Two cables enter the back of a robot's base, and we want them on a small plate of their own that lies on the outside of the rear panel. Coordinates are in mm from the table and the centreline, seen from behind, right positive.

The plate must cover a window 54 wide and 59 high, centred on (1, 44), with 8 mm corners. The panel offers M4 threads at (29.4, 76.6) and (-29.4, 11.4). Other fittings leave you x = ±38 and heights from 4.5 to 83.

It takes two M20 cable glands, 24 across flats, at (12, 60) and (12, 28). Both are plastic. Inside, the upper one's locknut also clamps the foot of a zinc-plated steel bracket, which carries the 220 V sockets of the motors. The foot lies flat on the plate from x = -1 to 25 and from 47 to 73 high. Inside, a circuit board stands off it on two posts at (-19.5, 30) and (-19.5, 64), each with a 4.2 mm press-in shank. An M4 earth stud goes between them, at (-19.5, 47). The plate must conduct to stud, panel and bracket. Dry room, occasional tugs on the cables. Yearly: 4,000.

The plate is flat and full of holes, so it is laser-cut from 1.5 mm DC01. Powder coat protects it; the seats of the earth stud and the two screws are masked, because current must pass there. So is a 28 mm square round the upper gland hole, on the inside, which reaches 1 mm beyond the socket bracket's foot on every side. On paint the bracket would have no earth, and a loose motor wire could make it live. Its earth also relies on the upper gland's grip, and a plastic thread's grip slackens with time. The designer of the cable entry is therefore asked for a brass upper gland, with the same 24 mm hexagon and a thread at least 8 mm long, to reach through plate, foot and locknut. The model below holds only the bare sheet; a comment in it lists the masks.

It measures 68 × 74 mm, within the free room. It overlaps the window by 6 mm or more along the sides. Two opposite corners reach out to the fixing screws. The other two, which hold nothing, are cut off, and still cover the window's rounded corners by at least 2 mm.

The gland holes are 20.3 mm for the M20 threads. At 32 mm spacing the glands' hexagons, 27.7 mm over corners, leave 4.3 mm between them.

The fixing holes are 4.5 mm. Board posts and stud are pressed into holes of 4.2 and 4 mm, so nothing has to be held from outside when the board or the earth lead is screwed on.

CAD program (CadQuery, mm):

```python
"""Gland plate."""

import cadquery as cq

SHEET = 1.5
GLANDS, GLAND_HOLE, GLAND_SCREWS = [(12, 60), (12, 28)], 20.3, [(29.4, 76.6), (-29.4, 11.4)]
GLAND_PLATE = [(-34, 7), (-23, 7), (-19, 8), (16, 8), (34, 19), (34, 81), (23, 81), (19, 80), (-17, 80), (-34, 70)]
BOARD_POSTS = [(-19.5, 30), (-19.5, 64)]
EARTH_STUD = (-19.5, 47)
CLEARANCE = {3: 3.4, 4: 4.5, 5: 5.5, 6: 6.6}
STANDOFF_HOLE = 4.2


# Masked from the paint: the seats of stud and screws and, on the inside (z = 0), a 28 mm square round the upper gland hole
plate = (
    cq.Workplane("XY")
    .polyline(GLAND_PLATE)
    .close()
    .extrude(SHEET)
    .edges("|Z")
    .fillet(3)
    .faces(">Z")
    .workplane(origin=(0, 0, 0))
    .pushPoints(GLANDS)
    .hole(GLAND_HOLE)
    .pushPoints(GLAND_SCREWS)
    .hole(CLEARANCE[4])
    .pushPoints(BOARD_POSTS)
    .hole(STANDOFF_HOLE)
    .pushPoints([EARTH_STUD])
    .hole(4)
)

result = plate
```
